A toy robot's face needs a dark blue visor that glows when a 3 mm lamp behind it is lit. It sits in a well in the green helmet, shaped as a half-moon 28.4 mm wide and 16.6 mm high and 0.7 mm larger all round, whose floor is 13.3 mm ahead of the neck's axis, while the helmet's surface there bulges to 21.5 mm. The lamp's tip stands at 16.3 mm, 4.3 mm above the half-moon's flat edge. A frame, 1 mm thick and glued on the helmet afterwards, leaves an opening of the half-moon's size, or up to 0.1 mm larger all round; a thumb that twists the head pushes on the visor with up to 9 N, and 200,000 are needed a year.

The visor has to pass light and take a thumb, so it is moulded in translucent polycarbonate, which is tougher than clear styrene or acrylic.

It is a bowl, open to the rear, with a front wall of 1.2 mm and sides of about 1.6 mm inside the well. The lamp stands inside it, some 5 mm behind the front, so the light can spread. The front follows the helmet's bulge and stands 1.3 mm proud of it, just past the frame.

The outer 0.6 mm of the sides is a flange that ends at the helmet's surface. It rests on the well's floor, which takes the thumb's push, and about 0.5 mm of it lies under the frame, which keeps the visor in without glue on a visible face. The flange has a 3 mm gap at the flat edge. The gate sits there, so its stub is hidden and cannot lift the visor.

The part in build123d (millimetres):

```python
"""Visor."""

import math
from functools import cache
from build123d import *

WALL = 1.2
DRAFT = 1.0
HEAD_R, HEAD_Z = 20.3, 57.9
CHEEK = [(1, 0), (1, 0.5), (0.75, 1.06), (0, 1.06)]  # the front half's plan from ear to nose, as a Bezier curve in radii
CHIN_Z, CHIN_SLOPE, CHIN_R = 46.2, 4, 2.5
VISOR = [(-14, 55.4, 3, 0.2), (14, 55.4, 3, 16.4)]
VISOR_PROUD = 1.3
VISOR_FLANGE = 0.6
FACE_Y = -13.3
FRONT = Plane.XZ
SIDE = Plane.YZ
CUT = Mode.SUBTRACT
LEFT, RIGHT, FORE, AFT = 1, -1, 1, -1


def tan(degrees):
    return math.tan(math.radians(degrees))


def box(x0, x1, y0, y1, radius=0):
    """The corners of a rectangle."""
    (x0, x1), (y0, y1) = sorted((x0, x1)), sorted((y0, y1))
    return [(x0, y0, radius), (x1, y0, radius), (x1, y1, radius), (x0, y1, radius)]


def side_of(a, b, bulge):
    """For the line or arc from a to b: how far a point lies outside it, and its outward direction there."""
    out = (b - a) / abs(b - a) * -1j
    if not bulge:
        return lambda p: (((p - a) / out).real, out)
    radius = (abs(b - a) ** 2 / 4 + bulge**2) / (2 * bulge)
    centre, way = (a + b) / 2 + out * (bulge - radius), math.copysign(1, bulge)
    return lambda p: (way * abs(p - centre) - radius, way * (p - centre) / abs(p - centre))


def meeting(first, second, near, inset):
    """Where two sides meet once both are moved in by inset."""
    for _ in range(12):
        (d1, n1), (d2, n2) = first(near), second(near)
        turn = (n2 / n1).imag
        near += 1j * ((d1 + inset) * n2 - (d2 + inset) * n1) / turn if abs(turn) > 0.02 else -(d1 + inset) * n1
    return near


def outline(corners, inset=0.0):
    """A face through corners (x, y, corner radius, bulge of the next side); bulges and insets need them anticlockwise."""
    corners = [(complex(c[0], c[1]), *(*c, 0, 0)[2:4]) for c in corners]
    sides = [side_of(a[0], b[0], a[2]) for a, b in zip(corners, corners[1:] + corners[:1])]
    bends = []
    for k, (point, radius, _) in enumerate(corners):
        before, after = sides[k - 1], sides[k]
        way = math.copysign(1, (after(point)[1] / before(point)[1]).imag)
        radius = radius and way * max(radius - way * inset, 0.1)
        centre = meeting(before, after, point, inset + radius)
        n1, n2 = before(centre)[1], after(centre)[1]
        bends.append([centre + radius * n for n in (n1, (n1 + n2) / abs(n1 + n2), n2)])
    spots = lambda *points: [(p.real, p.imag) for p in points]
    edges = []
    for (_, radius, bulge), side, bend, following in zip(corners, sides, bends, bends[1:] + bends[:1]):
        a, b = bend[2], following[0]
        crest = (a + b) / 2 + 1j * (a - b) / abs(a - b) * bulge
        off, out = side(crest)
        edges += [Edge.make_three_point_arc(*spots(*bend))] if radius else []
        edges.append(Edge.make_three_point_arc(*spots(a, crest - (off + inset) * out, b)) if bulge else Edge.make_line(*spots(a, b)))
    return Face(Wire(edges))


def prism(plane, corners, start, end, draft=0.0, inset=0.0):
    """An outline drawn at depth start and extruded to depth end; a draft narrows it on the way, a negative one widens it."""
    face = plane.offset(start) * outline(corners, inset)
    if not draft:
        return Solid.extrude(face, plane.z_dir * (end - start))
    far = plane.offset(end) * outline(corners, inset + abs(end - start) * tan(draft))
    return Solid.make_loft([face.outer_wire(), far.outer_wire()], ruled=True)


def cheek(edge, side):
    """A line or arc of the helmet's profile, carried round from an ear to the nose."""
    weight, middle = math.cos(math.radians((edge % 0).get_angle(edge % 1)) / 2), (edge @ 0 + edge @ 1) / 2
    poles = edge @ 0, middle + (edge @ 0.5 - middle) * (1 + 1 / weight), edge @ 1
    net = [[(side * x * pole.X, -y * pole.X, pole.Y) for x, y in CHEEK] for pole in poles]
    return Face.make_bezier_surface(net, [[w] * len(CHEEK) for w in (1, weight, 1)])


@cache
def helmet(half, inset=0.0):
    """The front or rear half of the helmet's outer body."""
    floor = CHIN_Z + inset
    profile = Face(Wire.make_circle(HEAD_R - inset, Plane((0, HEAD_Z), (-1, 0, 0), (0, 0, 1))))
    profile = (profile & outline([(0, floor), (30, floor + 30 * tan(CHIN_SLOPE)), (30, 90), (0, 90)])).face()
    profile = profile.fillet_2d(CHIN_R - inset, [profile.vertices().sort_by(Axis.X)[-1]])
    if half == AFT:
        return Solid.revolve(FRONT * profile, 180, Axis.Z)
    rim = [edge for edge in profile.edges() if edge.center().X > 1]
    seam = FRONT * Face(Wire(rim + [edge.mirror(SIDE) for edge in rim]))
    return Solid(Shell([seam, *(cheek(edge, side) for edge in rim for side in (LEFT, RIGHT))]))


with BuildPart() as visor:
    add(prism(FRONT, VISOR, -FACE_Y, 25, DRAFT, -0.05) & helmet(FORE, -VISOR_PROUD))
    flange = prism(FRONT, VISOR, -FACE_Y, 25, DRAFT, -VISOR_FLANGE) & helmet(FORE, 0.05)  # under the frame, with a gap for the gate
    add(flange - prism(FRONT, box(-1.5, 1.5, CHIN_Z, HEAD_Z), -FACE_Y - 1, 25, -DRAFT))
    add(prism(FRONT, VISOR, -FACE_Y - 1, 25, DRAFT, 1.0) & helmet(FORE, WALL - VISOR_PROUD), mode=CUT)

result = visor.part
```
